- Turns a valve ball from outside the vacuum. Heights are from the ball's centre.
- Ball: slot 5 wide, floor at 13.8, ball radius 17.5.
- Body: 10 bore from 20 to 23.5, its mouth widened up to 20.9. Below it, a spot face 14.5 across carries a washer 0.8 thick.
- An O-ring 7.5 x 1.5 seals in that bore.
- Packing and gland with 10 bores, from 23.5 to 39.1, then a loose washer to 39.9.
- Lever: strip 2.5 thick, underside at 40, held by an M10 lock nut 10 high. Its hole is 10.1 across, with flats 6.1 apart that run along the lever, square to the ball's slot. The nut must not squeeze the washer.
- Torque up to 9 N·m. Pressure pushes outward with 47 N and must never eject the stem, even with the lever off.
- Vacuum, vapour, -20 to 150 °C.
- 5,000 a year.

Ejection decides the layout. The stem goes in from inside, and its 14 mm collar cannot pass the 10 mm bore.

It is turned from cold-drawn 316 bar of 380 MPa yield, then milled. The tang is 4.9 mm thick and as long as the collar, ending 0.7 mm above the slot's floor.

The journal is 9.94 mm. A groove 7.7 mm in diameter and 2 mm wide, centred at 22, stretches the O-ring 3% and squeezes it 23%. Torsion there is 16 x 9000/(π x 7.7³) = 100 MPa.

Flats 6 mm apart start at 40 and leave shoulders for the lever, so the nut clamps lever to stem and the washer stays free. Taken as a 6 x 7.9 mm rectangle, this section sees about 145 MPa, under the 220 MPa shear yield, and under the 170 MPa or so left at 150 °C. The M10 thread starts at 42, so the lever bears almost wholly on plain flats.

The part in FreeCAD (millimetres):

```python
"""Stem."""

import FreeCAD as App
import Part
from FreeCAD import Vector

SLOT_W = 5
STEM_D = 10
STEM_FLATS = 6
STEM_H = 52.5
STEM_POINT = 1
THREAD_H = 42  # the lever bears on plain flats under the thread
STEM_PLAY, TANG_PLAY, TANG_H = 0.06, 0.1, 14.5
COLLAR_D, COLLAR_H, COLLAR_T = 14, 18, 1.2  # clears the ball with all the gland's take-up used
ORING_H = 22
GROOVE_D = 7.7
GROOVE_W = 2
LEVER_H = 40
JOURNAL_D = STEM_D - STEM_PLAY
THRUST_H = COLLAR_H + COLLAR_T

profile = [
    (0, TANG_H),
    (COLLAR_D / 2, TANG_H),
    (COLLAR_D / 2, THRUST_H),
    (JOURNAL_D / 2, THRUST_H),
    (JOURNAL_D / 2, ORING_H - GROOVE_W / 2),
    (GROOVE_D / 2, ORING_H - GROOVE_W / 2),
    (GROOVE_D / 2, ORING_H + GROOVE_W / 2),
    (JOURNAL_D / 2, ORING_H + GROOVE_W / 2),
    (JOURNAL_D / 2, THREAD_H),
    (STEM_D / 2, THREAD_H),
    (STEM_D / 2, STEM_H - STEM_POINT),
    (STEM_D / 2 - STEM_POINT, STEM_H),
    (0, STEM_H),
    (0, TANG_H),
]
wire = Part.makePolygon([Vector(0, r, z) for r, z in profile])
stem = Part.Face(wire).revolve(Vector(0, 0, 0), Vector(0, 0, 1), 360)

# flats for the lever
for y in (STEM_FLATS / 2, -STEM_FLATS / 2 - STEM_D):
    stem = stem.cut(Part.makeBox(COLLAR_D, STEM_D, STEM_H, Vector(-COLLAR_D / 2, y, LEVER_H)))

# tang
tang_w = SLOT_W - TANG_PLAY
for x in (tang_w / 2, -tang_w / 2 - STEM_D):
    stem = stem.cut(Part.makeBox(STEM_D, COLLAR_D, COLLAR_H, Vector(x, -COLLAR_D / 2, 0)))

result = stem
Part.show(result)
```
